Two cords that tilt a miniature surgical wrist end on a small cross pin in its link. The pin doesn't turn. All positions are along its axis, from the link's middle.

- Link: hardened 420 stainless, which can't be welded. The inner faces of its two ears are at ±0.975 mm; the outside is Ø3.0.
- Bores: Ø0.55 in the front ear; Ø0.40 in the rear ear, with a 90° countersink 0.60 across on the outside.
- Cords: 0.12 thick, tied round the pin at about ±0.50. Allow for 10 N on one and 2 N on the other, both in nearly the same direction.
- Assembly: the pin enters from the front, through both cord eyes, and never comes out again.
- It must resist a 20 N push along its axis.
- Its ends may not stand more than 1.65 from the middle.

The wrist is made 10,000 times a year, with one such pin in each.

Since nothing turns on this pin, drawn wire of Ø0.50 serves as it comes, with 0.05 of play in the front bore. Only the tail is turned.

With the ears bearing at their middles, the cords bend it with about 5.6 N mm. Z = π × 0.5³ / 32 = 0.0123 mm³, so the stress is about 460 MPa. Cold-drawn 304, certified at 600, bears that. Annealed 304 yields at about 210 and would not, so only the last 0.12 of the tail is softened for riveting.

The shank's shoulder stops on the rear ear's inner face. The Ø0.38 tail goes through and is upset to Ø0.48 in the countersink. At 400 MPa in shear the head holds π × 0.40 × 0.07 × 400 = 35 N. A small centre in the tail takes a pointed pilot, which leads the pin through the eyes. Both ends finish 1.47 from the middle, under the link's round outside.

The model, in build123d:

```python
"""Guide pin. Drawn as riveted in the link's rear ear, and flush in the front one. Both pitch strands are tied to it."""

from math import radians, tan
from build123d import *

BODY_D = 3.0
BODY_R = BODY_D / 2
GUIDE_PLAY = 0.05
LINK_GAP = 2.15
GUIDE_BORE = 0.55
PAD_RADII, PAD_STEP = (0.5, 0.38), 0.05  # two rings round the guide pin
PAD_Y = LINK_GAP / 2 - len(PAD_RADII) * PAD_STEP
GUIDE_TAIL_BORE = 0.4
TAIL_PLAY = 0.02
HEAD_OVER, HEAD_RIM = 0.04, 0.03  # a head stands so far a side over its bore, and its blunt rim lies so far under its face
CENTRE_D, CENTRE_ANGLE = 0.15, 60  # a centre in each tail takes the pilot
RIVET_SUNK = 0.03  # riveted and flush ends lie this far under the crown of the round ears
GUIDE_PIN_D = GUIDE_BORE - GUIDE_PLAY


def pin_sketch(d, start, shoulder, bore):
    """Half section of a pin as riveted: shank from start to shoulder, tail in a bore, and the countersunk head with its centre."""
    tail, head, end = (bore - TAIL_PLAY) / 2, bore / 2 + HEAD_OVER, BODY_R - RIVET_SUNK
    rim, centre = end - HEAD_RIM, CENTRE_D / 2
    with BuildSketch(Plane.XZ) as section:
        Polygon((0, start), (d / 2, start), (d / 2, shoulder), (tail, shoulder), (tail, rim - head + tail), (head, rim), (head - HEAD_RIM, end),
                (centre, end), (0, end - centre / tan(radians(CENTRE_ANGLE / 2))), align=None)
    return section.sketch


section = pin_sketch(GUIDE_PIN_D, RIVET_SUNK - BODY_R, PAD_Y, GUIDE_TAIL_BORE)
with BuildPart() as pin:
    revolve(section, axis=Axis.Z)

result = pin.part
```
